Road rollers carry a 37 kg tracked robot on the lower run of its toothed belts.

- The belt has 12.7 mm pitch and is 101.6 mm wide, with its teeth inside. They are 2.3 mm high, 6.1 mm wide at the foot and 4.4 mm at the tip. The pitch line lies within the belt, 0.7 mm from its inner face. A guide rib 10 mm wide and 6 mm high runs along its middle and must be kept from wandering sideways.
- The belt's inner face runs 10 mm above the glass, and the roller's axis is 33.6 mm above it.
- Each roller turns on two bearings, 10 × 26 × 8 mm, on a fixed axle. There are 120 mm between the supports at its ends.
- On a ridge, one roller a side may carry the robot: 181 N each.
- Wet, gritty, and up to 70 °C. No lubrication at the belt.
- 1,600 a year, with no money for a mould.

A plain roller would bump along the tips of the belt's teeth, so this one has teeth of its own, whose tips carry the belt between the belt's teeth. Twelve teeth on a 47.1 mm diameter match the 12.7 mm pitch and the axis height.

Acetal runs on the belt without grease and does not rust. With no mould to pay for, I turn it from bar and cut the gaps with a module 4 gear hob.

The body is 100 mm long. A groove 11 mm wide and 7 mm deep guides the rib with 0.5 mm each side. The bearing seats are 25.8 mm, a 0.2 mm press: at 70 °C acetal opens such a seat by about 26 × 50 × 0.00011 = 0.14 mm, so the rings stay tight. Between them the bore is 20 mm, which leaves a shoulder for each bearing and 6.6 mm of wall under the groove.

CAD program (FreeCAD, mm):

```python
"""Roller, built standing on one end: z runs along its axis, from that end's face."""

import FreeCAD as App
import Part
from FreeCAD import Vector
from math import acos, atan2, cos, hypot, pi, radians, sin, tan

ROLLER_BEARING = (10, 26, 8)
PLASTIC_SEAT = 0.2
LEAD_IN = 0.5
PITCH = 12.7
PITCH_LINE = 0.7
GROOVE_WIDTH = 11
GROOVE_DEPTH = 7
MODULE, PRESSURE_ANGLE, SHIFT, HOB_CORNER = 4, 20, -0.25, 0.9  # hobbed gaps for the belt's teeth
ROLLER_TEETH = 12
WHEEL_WIDTH = 100
AXIS = Vector(0, 0, 1)


def pitch_r(teeth):
    return teeth * PITCH / 2 / pi


def tip_r(teeth):
    return pitch_r(teeth) - PITCH_LINE


def polar(r, angle):
    return Vector(r * cos(angle), r * sin(angle), 0)


def turned(profile):
    """The half section of a round piece, from its corners (diameter, z)."""
    points = [Vector(d / 2, 0, z) for d, z in profile]
    return Part.Face(Part.makePolygon(points + points[:1]))


def stepped(steps, start=0, first=LEAD_IN, last=LEAD_IN):
    """Corners (diameter, z) of a row of steps (diameter, end); a negative chamfer opens a bore."""
    corners, z = [], start
    for d, end in steps:
        corners += [(d, z), (d, end)]
        z = end
    (d0, z0), (d1, z1) = corners[0], corners[-1]
    head = [(d0 - 2 * first, z0), (d0, z0 + abs(first))] if first else [corners[0]]
    tail = [(d1, z1 - abs(last)), (d1 - 2 * last, z1)] if last else [corners[-1]]
    return head + corners[1:-1] + tail


def bored(steps, start=0):
    return stepped(steps, start, -LEAD_IN, -LEAD_IN)


def lathe_section(outside, inside):
    return turned(outside + inside[::-1])


def tooth_gaps(teeth):
    """The hobbed gaps of a track wheel, with a tooth on +x: the hob's round corner forms the foot of each flank, an involute the rest."""
    rolling, slant, rim = teeth * MODULE / 2, radians(PRESSURE_ANGLE), tip_r(teeth) + 1
    base, depth = rolling * cos(slant), (1.25 - SHIFT) * MODULE - HOB_CORNER
    land = MODULE * (pi / 4 - 1.25 * tan(slant)) - HOB_CORNER * tan(pi / 4 - slant / 2)
    involute = lambda r: tan(acos(base / r)) - acos(base / r)
    half = lambda r: MODULE * (pi / 4 - SHIFT * tan(slant)) / rolling - involute(rolling) + involute(r) if r > base else 0
    flank = []
    for normal in map(radians, (90, 70, 55, 44, 36, 30, 25, 22, PRESSURE_ANGLE)):
        u, v = rolling - depth - HOB_CORNER * sin(normal), depth / tan(normal) + HOB_CORNER * cos(normal)
        flank.append((hypot(u, v), max(atan2(v, u) - (depth / tan(normal) - land) / rolling, half(hypot(u, v)))))
    flank += [(r, half(r)) for r in ((flank[-1][0] + rim) / 2, rim)]
    # once around the gap: out along one flank, over the rim, back along the other, over the foot
    points = [polar(r, -angle) for r, angle in flank] + [Vector(rim, 0, 0)]
    points += [polar(r, angle) for r, angle in flank[::-1]] + [Vector(flank[0][0], 0, 0)]
    points.append(points[0])
    arcs = [Part.Arc(*points[k:k + 3]).toShape() for k in range(0, len(points) - 1, 2)]
    gap = Part.Face(Part.Wire(arcs))
    return [gap.rotated(Vector(), AXIS, (i + 0.5) * 360 / teeth) for i in range(teeth)]


def wheel_rim(teeth):
    d = 2 * tip_r(teeth)
    return stepped([(d, (WHEEL_WIDTH - GROOVE_WIDTH) / 2), (d - 2 * GROOVE_DEPTH, (WHEEL_WIDTH + GROOVE_WIDTH) / 2), (d, WHEEL_WIDTH)])


ROLLER_BORE = 20
ROLLER_SEATS = (1, WHEEL_WIDTH - 1 - ROLLER_BEARING[2])
ROLLER = (wheel_rim(ROLLER_TEETH), bored([
    (ROLLER_BEARING[1] - PLASTIC_SEAT, ROLLER_SEATS[0] + ROLLER_BEARING[2]), (ROLLER_BORE, ROLLER_SEATS[1]), (ROLLER_BEARING[1] - PLASTIC_SEAT, WHEEL_WIDTH)]))

# the section is turned to the middle of a gap, so that the seam splits no tooth
section = lathe_section(*ROLLER).rotated(Vector(), AXIS, 180 / ROLLER_TEETH)
roller = section.revolve(Vector(), AXIS, 360)
roller = roller.cut([gap.extrude(AXIS * WHEEL_WIDTH) for gap in tooth_gaps(ROLLER_TEETH)])

result = roller
Part.show(result)
```
